- Sets the band of light that enters or leaves a grating monochromator. Each instrument uses one at the entrance and one at the exit, so 2,000 a year.
- The monochromator has mirrors of 100 mm focal length and a 1,200 line/mm grating, and works at f/4. The band may be 12 nm at most, with as much light as that allows.
- The slit is clamped against a flat wall, centred on a 12 mm round port.
- Two M3 screws pass through it, 11.5 mm above and below the centre.
- The part clamped on its other side is either a 32 mm round barrel with a 14 mm bore or a larger block with a 12 mm bore.

One millimetre of slit passes 833 / 100 = 8.3 nm at most, so 1.2 mm gives 10 nm. That leaves room under the 12 nm limit for errors in focus and cutting. The slot is 10 mm high, which just fits inside the 12 mm port.

The edges must be thin, because a thick one shades slanting light. At f/4 the outer rays lean by 1 in 8, so 0.2 mm foil shades only 0.025 mm at an edge. The foil needs no stiffness of its own, since it is clamped flat between two faces.

The outline is a 32 mm disc, to match the barrel. The screw holes are 3.1 mm, so the M3 screws also centre the slot and keep it upright. A laser cuts outline, slot and holes together from stainless foil, which won't rust at the edges.

CAD program (OpenSCAD, mm):

```openscad
// Slit.

$fn = 96;

SLIT = [1.2, 10];
SLIT_T = 0.2;
SLIT_SCREWS = [[0, -11.5], [0, 11.5]];
SCREW_D = 3.1;
BARREL_D = 32;
eps = 0.01;

difference() {
    cylinder(d = BARREL_D, h = SLIT_T, $fn = 192);

    translate([-SLIT[0] / 2, -SLIT[1] / 2, -eps])
        cube([SLIT[0], SLIT[1], SLIT_T + 2 * eps]);

    for (at = SLIT_SCREWS)
        translate([at[0], at[1], -eps])
            cylinder(d = SCREW_D, h = SLIT_T + 2 * eps);
}
```
